- Holds a circuit breaker's charging shaft once the closing spring is wound: the arm turns with the shaft and brings a roller to rest on a fixed pawl.
- 2,000 a year, for 25,000 operations indoors.
- Along the shaft, from the cam's face:
  - bearing housing: end face at 43 mm. Cam and housing must be kept apart, with 0.2 mm of play
  - key: 8 mm wide, coming through from the cam and ending at 40 mm
  - roller: 20 mm diameter, from 26.1 to 34.1 mm. Its stud has an M8 thread, seats at 34.3 mm and reaches 7.5 mm further, away from the cam
- Shaft diameter: 25 mm.
- Roller axis: 36 mm from the shaft's axis, 21.1 degrees anticlockwise from the key, seen from the bearing.
- The spring leaves 7.4 N m on the shaft, so the pawl pushes the roller with 7.4 / 0.036 = 206 N, and harder at the moment of landing.

Two jobs fit in one piece here: an arm for the roller, and a spacer between cam and bearing. The hub is 42.8 mm long, which fills that gap less the play, so no loose sleeve is needed.

The arm sits at the bearing's end of the hub, and the roller hangs back beside the hub. The roller's rim comes within 26 mm of the shaft's axis. The hub is 39 mm across there, and flares to under 44 mm where it meets the arm, so 4 mm stays free.

Milled from a block, about 70% of the steel would become chips. I investment cast it in 42CrMo4 with the bore cored, and heat-treat it for the knocks of landing. Both ends, the bore, the keyway and the thread are then machined.

The arm is 8.5 mm thick, so the stud's thread ends 1 mm below the surface. The eye is 18 mm across and leaves 5 mm round the M8 thread. The cam's own key also drives the arm, which fixes the angle between them without any setting.

CAD program (CadQuery, mm):

```python
"""Latch arm. z = 0 is the face on which the roller's stud seats, 34.3 mm from the cam's face; z points to the bearing."""

from math import acos, atan2, cos, degrees, radians, sin
import cadquery as cq

O = (0, 0)


def polar(centre, radius, angle):
    return (centre[0] + radius * cos(radians(angle)), centre[1] + radius * sin(radians(angle)))


def heading(a, b):
    return degrees(atan2(b[1] - a[1], b[0] - a[0]))


END_PLAY = 0.2
KEYWAYS = {12: (4, 1.8), 16: (5, 2.3), 22: (6, 2.8), 25: (8, 3.3)}  # DIN 6885: width, and depth in the hub
KEY_ROOT = 0.5
MODULE_IN = 50
CHARGE = (73, 153)
CHARGE_D = 25
CHARGED = 188
CHARGE_SLEEVE = (38, 44, 1)
HUB_X = MODULE_IN - CHARGE_SLEEVE[2] - END_PLAY
ANCHOR = (86, 395)
THROW_ANGLE = heading(CHARGE, ANCHOR)  # from the shaft to the closing spring's anchor; the key lies opposite while the spring is unwound
KEY_ANGLE = THROW_ANGLE + 180
CAM_T = 12
LATCH_R = 36
LATCH_ANGLE = 100
LATCH_ARM_X = 40.3
LATCH_ROLLER = polar(O, LATCH_R, LATCH_ANGLE + CHARGED)  # from the hub


def lever(hub_r, at, radius, thickness):
    """A hub with a tapered arm to a place."""
    way = heading(O, at)
    spread = degrees(acos((hub_r - radius) / LATCH_R))
    return (
        cq.Workplane("XY")
        .moveTo(*polar(at, radius, way - spread))
        .threePointArc(polar(at, radius, way), polar(at, radius, way + spread))
        .lineTo(*polar(O, hub_r, way + spread))
        .threePointArc(polar(O, hub_r, way + 180), polar(O, hub_r, way - spread))
        .close()
        .extrude(thickness)
    )


def keyway(d, length):
    wide, deep = KEYWAYS[d]
    return (
        cq.Workplane("XY")
        .box(d / 2 + deep, wide, length, centered=(False, True, True))
        .edges("|Z")
        .edges(">X")
        .fillet(KEY_ROOT)
    )


def latch_arm_blank():
    """Its hub reaches to the cam."""
    end = CAM_T / 2 - LATCH_ARM_X
    hub = (
        cq.Workplane("XZ")
        .moveTo(0, end)
        .lineTo(19.5, end)
        .lineTo(19.5, -2)
        .threePointArc(polar((21.5, -2), 2, 135), (21.5, 0))
        .lineTo(21.8, 0)
        .lineTo(21.8, 1)
        .lineTo(0, 1)
        .close()
        .revolve(360, (0, 0), (0, 1))
    )
    return lever(22, LATCH_ROLLER, 9, HUB_X - LATCH_ARM_X).union(hub)


result = (
    latch_arm_blank()
    .faces(">Z")
    .workplane(origin=(0, 0, 0))
    .hole(CHARGE_D)
    .faces(">Z")
    .workplane(origin=(0, 0, 0))
    .pushPoints([LATCH_ROLLER])
    .hole(8)
    .cut(keyway(CHARGE_D, 2 * LATCH_ARM_X).rotate((0, 0, 0), (0, 0, 1), KEY_ANGLE))
)
```
